Two uprights of an outdoor grill need a tie across their tops, which also carries a tray of warm dishes. Datum: the middle of the gap between the uprights.

- The uprights are 25 mm square, and their facing sides are 781 mm apart.
- At each end a folded cap, 25 mm wide inside, straddles upright and tie. One M6 screw runs front to rear through cap and tie, at 364 mm from the datum and at mid height.
- The tray, 775 mm long and 520 mm deep, is welded along the top, centred. It weighs about 4 kg.
- Load: 10 kg of dishes, at worst all at the tray's front edge, 260 mm from the tie's centre line.
- Hot smoke, rain and wet cleaning.
- Quantity: 300 a year.

The off-centre load decides the section. 98 N at 260 mm twists the bar with 25 Nm, half to each end, and a closed tube resists that far better than an angle or a flat. A 25 mm square tube also fills the caps and gives the tray a flat seat.

With a 2 mm wall, the twist makes about 6 MPa of shear. 98 N at mid-span makes 19 Nm, or about 16 MPa. The wall also leaves metal enough for the tray's welds.

It is 304 tube, sawn square to 781 mm and drilled in a jig. The two cross holes, 26.5 mm from the ends, are 12.2 mm instead of screw size. Each takes a welded liner, so that the cap screw can be pulled tight without denting the tube.

CAD program (CadQuery, mm):

```python
"""Top bar."""

import cadquery as cq

SHEET = 2
LINER_HOLE = 12.2
POST = 25
POST_XS = (-50, 756)
POST_SPAN = POST_XS[1] - POST_XS[0]
CAP_BOLT_GAP = 39


def bar(length, w, h, wall):
    """Box tube along X, centred on the origin."""
    bore = (
        cq.Workplane("XY")
        .box(length, w - 2 * wall, h - 2 * wall)
        .edges("|X")
        .fillet(1)
    )
    return (
        cq.Workplane("XY")
        .box(length, w, h)
        .edges("|X")
        .fillet(wall + 1)
        .cut(bore)
    )


result = (
    bar(POST_SPAN - POST, POST, POST, SHEET)
    .faces("<Y")
    .workplane(origin=(0, 0, 0))
    .rarray(POST_SPAN - 2 * CAP_BOLT_GAP, 1, 2, 1)
    .hole(LINER_HOLE)
)
```
